Inside a leg joint of a gait trainer, this part holds the outer ring of a 30 x 55 x 10 crossed roller bearing down on its shoulder; measured along the axis from that ring's free face, the reducer's fixed toothed ring closes the 55 mm bore at 23 mm and presses on the part. A thin flexing cup, 49.8 mm across and 50.4 mm at its last 0.6 mm, turns slowly inside, and an O-ring of 55 mm bore lies round the part's end next to the toothed ring. Allow 700 N along the axis in grease, and plan for 180 a year.

The bearing goes in from the reducer's side, so no fixed shoulder can hold it there. A loose ring between bearing and reducer does the job.

- **Length:** 23 mm, faced to suit each joint, because the stack of tolerances decides whether the bearing is held or left loose.
- **Outside:** 54.9 mm, which slips into the 55 mm bore and forms the inner wall of the O-ring's groove.
- **Bore:** 52 mm. It clears the cup by 1.1 mm a side, and by 0.8 mm at its widest end, so the cup can flex.

The wall that remains is 1.45 mm. Its end area is 243 mm², so 700 N press it with about 3 MPa, little for 6061 aluminium. Turning from tube leaves little to cut away and gives both end faces square to the axis.

CAD program (build123d, mm):

```python
"""Bearing sleeve. Faced to suit: the circular spline presses it on the crossed roller bearing's outer ring.

z points toward the reducer, and the bearing's free face lies at z = -12.5.
"""

from build123d import *

SPLINE_Z = 10.5
ROLLER_D = 55
ROLLER_Z = -22.5
ROLLER_W = 10
UP = (Align.CENTER, Align.CENTER, Align.MIN)
CUT = Mode.SUBTRACT


def at_z(points, z):
    return [(x, y, z) for x, y in points]


def disc(d, z0, z1, at=((0, 0),), mode=Mode.ADD):
    with Locations(*at_z(at, min(z0, z1))):
        Cylinder(d / 2, abs(z1 - z0), align=UP, mode=mode)


bore = 52
d = ROLLER_D - 0.1
z0 = ROLLER_Z + ROLLER_W
z1 = SPLINE_Z
edge = 0

with BuildPart() as part:
    disc(d, z0, z1)
    if bore:
        disc(bore, z0, z1, mode=CUT)
    if edge:
        chamfer(part.edges().filter_by(GeomType.CIRCLE), edge)

result = part.part
```
